This piece closes the belt end of a small frameless motor and holds its front bearing. Heights count from the motor housing's mounting seat.
- Housing: front face at 5 mm, bore 38.05 mm, six M2.5 threads on a 43.5 mm circle, first at 0°.
- Bearing 8 × 16 × 5, from 3 to 8 mm. A spring pushes it forward with 20 N, and its outer ring must be able to slide in.
- Radial load on the bearing: about 150 N at peak, from the belt.
- The winding ends at 0 mm. Its lead leaves forward in a soft bush, 4.6 mm across, at radius 15.5 mm and −90°.
- The belt pulley's hub, 18 mm across, begins at 11.4 mm or higher. Clamping washers round the motor leave 54 mm diameter free.
- 80 a year.

Bearing and stator must share one axis, so the bearing's seat and the spigot that enters the housing are turned together. The spigot is 38.02 mm across and 2 mm long, in a 38.05 mm bore.

The seat is 16.008 mm, so the outer ring slides. A lip 1.2 mm thick with a 13 mm hole stops it at 8 mm, against the spring. At 150 N the seat sees 150 / (16 × 5) = 2 MPa, so 6061 is ample.

The flange is 48 mm across and 4.2 mm thick. It clears the washers, and its front at 9.2 mm leaves at least 2.2 mm to the pulley's hub. The six clearance holes leave only 0.8 mm to the rim, which the light load allows. A 4.5 mm hole grips the lead's bush, midway between two screws.

CAD program (FreeCAD, mm):

```python
"""Small end bell."""

import FreeCAD as App
import Part
from FreeCAD import Vector

FIT = 0.03  # comes off the diameter of a pilot or a bonded shaft
SLIP = 0.008  # a rotor bearing's seat is so much over size, H6: the outer ring slides in it
BOND = 0.05  # glue gap on the diameter of a stator's bore
LEAD = 0.4  # lead-in chamfer
THREAD = {2.5: dict(clear=2.9)}  # ISO metric: clearance hole
MOTOR_38_LONG = dict(od=38)
BEARING_688 = dict(od=16, wide=5)
SMALL_MOTOR = dict(motor=MOTOR_38_LONG, bell=48, bell_pcd=43.5)
CAN = dict(flange=5, bell=4.2, spigot=2, lead=4.5)


def section(*corners):
    """Half section of a round piece, from corners (radius, height); a third number eases that corner."""
    at = [Vector(corner[0], 0, corner[1]) for corner in corners]
    points = []
    for k, corner in enumerate(corners):
        if len(corner) == 3:
            for other in (at[k - 1], at[(k + 1) % len(at)]):
                points.append(at[k] + (other - at[k]).normalize() * corner[2])
        else:
            points.append(at[k])
    return Part.Face(Part.makePolygon(points + points[:1]))


def ring(pcd, count, z, start=0):
    """Places on a bolt circle."""
    return [App.Rotation(Vector(0, 0, 1), start + 360 * k / count).multVec(Vector(pcd / 2, 0, z)) for k in range(count)]


def holes(shape, places, d, depth):
    return shape.cut([Part.makeCylinder(d / 2, depth, place - Vector(0, 0, depth)) for place in places])


c = SMALL_MOTOR

front_bearing = CAN["flange"] - CAN["spigot"]
top = CAN["flange"] + CAN["bell"]
spigot, seat = (c["motor"]["od"] + BOND - FIT) / 2, (BEARING_688["od"] + SLIP) / 2
lip = front_bearing + BEARING_688["wide"]
bell_screws = ring(c["bell_pcd"], 6, top)
bell_lead = Vector(0, -(c["motor"]["od"] / 2 - 3.5), top)

profile = section((seat, front_bearing, LEAD), (spigot, front_bearing, LEAD), (spigot, CAN["flange"]), (c["bell"] / 2, CAN["flange"]),
                  (c["bell"] / 2, top, 0.3), (seat - 1.5, top), (seat - 1.5, lip), (seat, lip))
bell = profile.revolve(Vector(0, 0, 0), Vector(0, 0, 1), 360)
bell = holes(bell, bell_screws, THREAD[2.5]["clear"], CAN["bell"])
bell = holes(bell, [bell_lead], CAN["lead"], CAN["bell"] + CAN["spigot"])

result = bell
Part.show(result)
```
